A small gear is wanted for the lift of a piece-moving robot. It sits on a gearmotor's shaft and drives an acetal rack up and down by 25 mm, a few times in each move of the game.

The shaft is 3 mm with a flat, 2.5 mm across, and ends level with the gear's outer face. The rack has module 0.5 teeth, 20 degrees, 3 mm wide, with its pitch line 4 mm from the shaft's axis. A plunger moves close in front of the gear, so nothing may stand out beyond that face.

The rack is pushed with 5 N as a rule and 15 N at most, at 50 mm/s. There is no oil, and the noise should stay low. We build 10,000 robots a year with one gear in each.

A 4 mm pitch radius at module 0.5 gives 16 teeth, 9 mm over the tips. What remains open is material, width and fit.

I mould it in PA6. Nylon runs dry and quietly on acetal, better than acetal on itself. The gear is 2.8 mm wide, just inside the rack's 3 mm. At 15 N on a single tooth the root sees 15 / (2.8 x 0.5 x 0.3) = 36 MPa, and 12 MPa at the usual 5 N, which moulded nylon carries.

The D-shaped bore is 0.09 mm under the shaft's size in both directions. It presses on and holds without a hub or set screw, so the face stays flat toward the plunger. Between bore and tooth roots 1.9 mm of material takes the press.

Each tooth is 0.05 mm thin, for backlash. The flat faces a tooth.

CAD program (build123d, mm):

```python
"""Pinion. A tooth points along x, and the flat of the bore faces it."""

import math
from build123d import *

PLASTIC_PRESS = 0.09
MODULE = 0.5
PINION_TEETH = 16
BACKLASH = 0.1
RACK_X = (-6.8, -3.8)
CUT = Mode.SUBTRACT


def polar(r, angle, about=(0, 0)):
    return (about[0] + r * math.cos(math.radians(angle)), about[1] + r * math.sin(math.radians(angle)))


def panel(x0, x1, y0, y1, r=0):
    with BuildSketch(mode=Mode.PRIVATE) as s:
        with Locations(((x0 + x1) / 2, (y0 + y1) / 2)):
            RectangleRounded(abs(x1 - x0), abs(y1 - y0), r) if r else Rectangle(abs(x1 - x0), abs(y1 - y0))
    return s.sketch


def d_shaft(d, across):
    with BuildSketch(mode=Mode.PRIVATE) as s:
        Circle(d / 2)
        add(panel(across - d / 2, d, -d, d), mode=CUT)
    return s.sketch


pitch_r = MODULE * PINION_TEETH / 2
base_r, root_r, tip_r = pitch_r * math.cos(math.radians(20)), pitch_r - 1.25 * MODULE, pitch_r + MODULE
involute = lambda r: math.degrees(math.sqrt((r / base_r) ** 2 - 1) - math.acos(base_r / r))
half = lambda r: 90 / PINION_TEETH - math.degrees(BACKLASH / 4 / pitch_r) + involute(pitch_r) - involute(r)
radii = (base_r, pitch_r + 0.1, tip_r)
with BuildPart() as p:
    with BuildSketch() as tooth:
        with BuildLine():
            for s in (-1, 1):
                ThreePointArc(*[polar(r, s * half(r)) for r in radii])
            Line(polar(tip_r, -half(tip_r)), polar(tip_r, half(tip_r)))
            Polyline(polar(base_r, -half(base_r)), (0, 0), polar(base_r, half(base_r)))
        make_face()
    with BuildSketch() as gear:
        Circle(root_r)
        with PolarLocations(0, PINION_TEETH):
            add(tooth.sketch)
        add(d_shaft(3 - PLASTIC_PRESS, 2.5 - PLASTIC_PRESS), mode=CUT)
    extrude(gear.sketch, RACK_X[1] - RACK_X[0] - 0.2)

result = p.part
```
